- Carries a cable clamp from the robot's elbow out into the plane in which the upper arm swings; from there the cables loop on to the arm's far side.
- Datum: J3 axis, x forward, z up; distances outward from the elbow's wall face.
- Wall: two M6 screws at (66, 64) and (80, 44).
- Clamp: 56 tall, 26 wide, 24 thick, for 16 and 12 mm cables. It sits on a face at x 169, z 73 to 129, 107 to 133 out, and needs two M5 threads at z 79 and 123.
- The upper arm sweeps from about 58 to 160 out, so the clamp must keep clear of it too. Within 111 of the J3 axis a lug on the arm comes in to 32 out. At its stops its centre line lies 2° below and 52° above forward; the edges facing the bracket are 72 and 42 mm from those lines.
- Load: cable and hose loops, allow 50 N any way.
- Spatter, dust. 4,000 off each year.

The arm leaves one wedge free, and the bracket has to cross inside it. With its lower edge at z 73, the strip passes the arm's lower stop position with about 7 mm to spare, and the upper one with about 9 mm.

One L-shaped strip does the job: flat along the wall from the two screws, then bent square at x 169 and running 133 mm out. It is laser cut from 4 mm S235 and has a single bend of 4 mm inside radius, so it needs no welding.

Taking 50 N at 120 mm, the bend sees 6 N m. A section 56×4 mm gives 40 MPa, far below yield. The 4 mm thickness also holds the M5 threads, so no loose nuts are needed on the side that faces the arm.

The part in CadQuery (millimetres):

```python
"""Harness bracket. x runs forward from the J3 axis, y is the brief's z (up), and z runs outward from the wall face."""

import math
import cadquery as cq

CLEARANCE = {3: 3.4, 4: 4.5, 5: 5.5, 6: 6.6, 8: 9, 10: 11, 12: 13.5, 16: 18}  # ISO 273
ELBOW_WALL_Y = -32
JUNCTION_SCREWS = [(66, 64), (80, 44)]
JUNCTION_SCREW_D = 6
BRACKET_T, BRACKET_X, BRACKET_END_Y, BRACKET_EDGES, BRACKET_EAR = 4, 169, -165, (73, 129), 9
TRUNK_CLAMP_WIDTH = 26
TRUNK_CLAMP_SCREWS = (79, 123)
TRUNK_CLAMP_SCREW_D = 5
BRACKET_HEIGHT = ELBOW_WALL_Y - BRACKET_END_Y


def belt(outline):
    """The closed wire of straight lines drawn from circle to circle."""
    runs = []
    for (u0, v0, r0), (u1, v1, r1) in zip(outline, outline[1:] + outline[:1]):
        angle = math.atan2(v1 - v0, u1 - u0) - math.acos((r0 - r1) / math.hypot(u1 - u0, v1 - v0))
        out = cq.Vector(math.cos(angle), math.sin(angle))
        runs.append((cq.Vector(u0, v0) + out * r0, cq.Vector(u1, v1) + out * r1))
    sketch = cq.Workplane("XY").moveTo(runs[0][0].x, runs[0][0].y)
    for (_, end), (following, _) in zip(runs, runs[1:] + runs[:1]):
        sketch = sketch.lineTo(end.x, end.y)
        if (following - end).Length > 1e-6:
            sketch = sketch.tangentArcPoint((following.x, following.y), relative=False)
    return sketch.close()


def bracket_outline(end):
    """From the two wall screws to the strip's end."""
    low, high = BRACKET_EDGES
    return [*[(x, z, BRACKET_EAR) for x, z in JUNCTION_SCREWS], (150, low - 10, -10), (end, low, 0), (end, high, 0), (150, high - 10, 10)]


t = BRACKET_T
section = (
    cq.Workplane("XZ")
    .hLineTo(BRACKET_X - 2 * t)
    .tangentArcPoint((BRACKET_X, 2 * t), relative=False)
    .vLineTo(BRACKET_HEIGHT)
    .hLineTo(BRACKET_X - t)
    .vLineTo(2 * t)
    .tangentArcPoint((BRACKET_X - 2 * t, t), relative=False)
    .hLineTo(0)
    .close()
    .extrude(2 * BRACKET_EDGES[1], both=True)
)
wall_holes = (
    cq.Workplane("XY")
    .pushPoints(JUNCTION_SCREWS)
    .circle(CLEARANCE[JUNCTION_SCREW_D] / 2)
    .extrude(2 * t)
)
clamp_holes = (
    cq.Workplane("YZ", origin=(BRACKET_X, 0, 0))
    .pushPoints([(v, BRACKET_HEIGHT - TRUNK_CLAMP_WIDTH / 2) for v in TRUNK_CLAMP_SCREWS])
    .circle(TRUNK_CLAMP_SCREW_D / 2)
    .extrude(-2 * t)
)

result = (
    belt(bracket_outline(BRACKET_X))
    .extrude(BRACKET_HEIGHT)
    .intersect(section)
    .cut(wall_holes)
    .cut(clamp_holes)
)
```
